Fixed half of a small outrunner motor for a racing quadcopter. Heights are from its mounting face.

- Arm below: four M3 screws reach 3.5 mm in. One pair is 16 mm apart, the other 19 mm, crossed, at 45 degrees to the arm.
- Two ball bearings, 3 x 8 x 4 mm: from 0.3 to 4.3 and from 8 to 12. Thrust pushes the lower one up; landings push the upper one down.
- Stator: 10 mm bore, from 5.8 to 10.8. Its coils hang down to 4.5.
- Turning ring: 27.9 mm across, starts at 4.7.
- Three winding tails, sleeved to 1.6 mm and 1.8 mm apart, come down 8.2 mm from the axis and leave along the arm.

The propeller pulls with 10 N and 0.12 N m, and fast turns tip the shaft with 0.26 N m. The coils need air. 8,000 a year, no metal dies.

Bearing seats and stator seat must share one axis, so this is a turned part, then milled and tapped. Aluminium 6061-T6 is light and carries heat from the coils.

The tube is 10 mm outside, leaving 1 mm of wall round the upper bearing. Between the two bearings the bore narrows to 6.6 mm. That shoulder takes thrust from the lower bearing and landings from the upper one. Their centres are 7.7 mm apart, so 0.26 N m loads each with 34 N. An 11 mm collar sets the stator at 5.8 mm.

The foot is 4.3 mm high, 0.2 mm below the coils and 0.4 mm below the ring. Four spokes, 5.8 mm wide, lie at 45 degrees and hold the tapped holes with 1.4 mm of metal on each side. The openings between them pass air and leads. A rim only 1.2 mm thick joins the spokes at the top and leaves 3.1 mm below it for the leads.

The model, in build123d:

```python
"""Motor base."""

from math import cos, hypot, radians, sin
from build123d import *

MOTOR_D = 27.9
MOUNT_SPANS = (16, 19)  # the 16 x 19 M3 motor pattern
FOOT_H, FOOT_W, FOOT_BEVEL, RIM_T, RIM_IN_R, HUB_R = 4.3, 5.8, 1.3, 1.2, 12.6, 7
VENT_CORNER_R = 1.1
TUBE_D, TUBE_SHOULDER_D, TUBE_TOP, TUBE_BORE = 10, 11, 12, 6.6
BEARING_OD = 8
BEARING_W = 4
HOUSING_D = BEARING_OD - 0.005  # a light press that leaves the bearings their play
SHIM_T = 0.3
BEARING_ZS = (SHIM_T, TUBE_TOP - BEARING_W)
STATOR_Z = 5.8
LEAD_IN = 0.3
UP = (Align.CENTER, Align.CENTER, Align.MIN)


def turned(x, y, angle):
    a = radians(angle)
    return x * cos(a) - y * sin(a), x * sin(a) + y * cos(a)


def outline(corners):
    """A face through corners (x, y) or (x, y, radius)."""
    with BuildSketch(mode=Mode.PRIVATE) as sketch:
        with BuildLine():
            FilletPolyline([c[:2] for c in corners], radius=[c[2] if len(c) > 2 else 0 for c in corners], close=True)
        make_face()
    face = sketch.sketch.face()
    return face if face.normal_at().Z > 0 else -face


def section(corners):
    """The same as (radius, height) corners, stood up for revolving about z."""
    return Plane.XZ * outline(corners)


MOUNT_HOLES = [turned(MOUNT_SPANS[k % 2] / 2, 0, 45 + 90 * k) for k in range(4)]


def between_spokes(r_in, r_out, spoke_w, count, outer_corners):
    """The room between two neighbouring spokes, lying about +x."""
    with BuildSketch(mode=Mode.PRIVATE) as room:
        Circle(r_out)
        Circle(r_in, mode=Mode.SUBTRACT)
        apex, far = spoke_w / 2 / sin(radians(180 / count)), 2 * r_out
        x, y = turned(far, 0, 180 / count)
        Polygon((apex, 0), (apex + x, -y), (apex + x, y), align=None, mode=Mode.INTERSECT)
        fillet([v for v in room.vertices() if abs(v.Y) > 0.1 and (outer_corners or hypot(v.X, v.Y) < r_in + 0.1)], VENT_CORNER_R)
    return room.sketch.face()


def base_vent():
    return between_spokes(HUB_R, RIM_IN_R, FOOT_W, 4, True)


def base_relief():
    return between_spokes(HUB_R, MOTOR_D / 2 + 3, FOOT_W, 4, False)


def motor_base_profile():
    r, seat, (low, high), c = MOTOR_D / 2, HOUSING_D / 2, BEARING_ZS, LEAD_IN
    return [(seat + c, 0), (r - FOOT_BEVEL, 0), (r, FOOT_BEVEL), (r, FOOT_H), (TUBE_SHOULDER_D / 2, FOOT_H), (TUBE_SHOULDER_D / 2, STATOR_Z), (TUBE_D / 2, STATOR_Z),
            (TUBE_D / 2, TUBE_TOP - c), (TUBE_D / 2 - c, TUBE_TOP), (seat + c, TUBE_TOP), (seat, TUBE_TOP - c), (seat, high), (TUBE_BORE / 2, high),
            (TUBE_BORE / 2, low + BEARING_W), (seat, low + BEARING_W), (seat, c)]


with BuildPart() as base:
    revolve(section(motor_base_profile()), Axis.Z)
    for room, height in ((base_relief(), FOOT_H - RIM_T), (base_vent(), FOOT_H)):
        with BuildSketch():
            with PolarLocations(0, 4):
                add(room)
        extrude(amount=height, mode=Mode.SUBTRACT)
    with Locations(MOUNT_HOLES):
        Cylinder(1.5, FOOT_H, align=UP, mode=Mode.SUBTRACT)

result = base.part
```
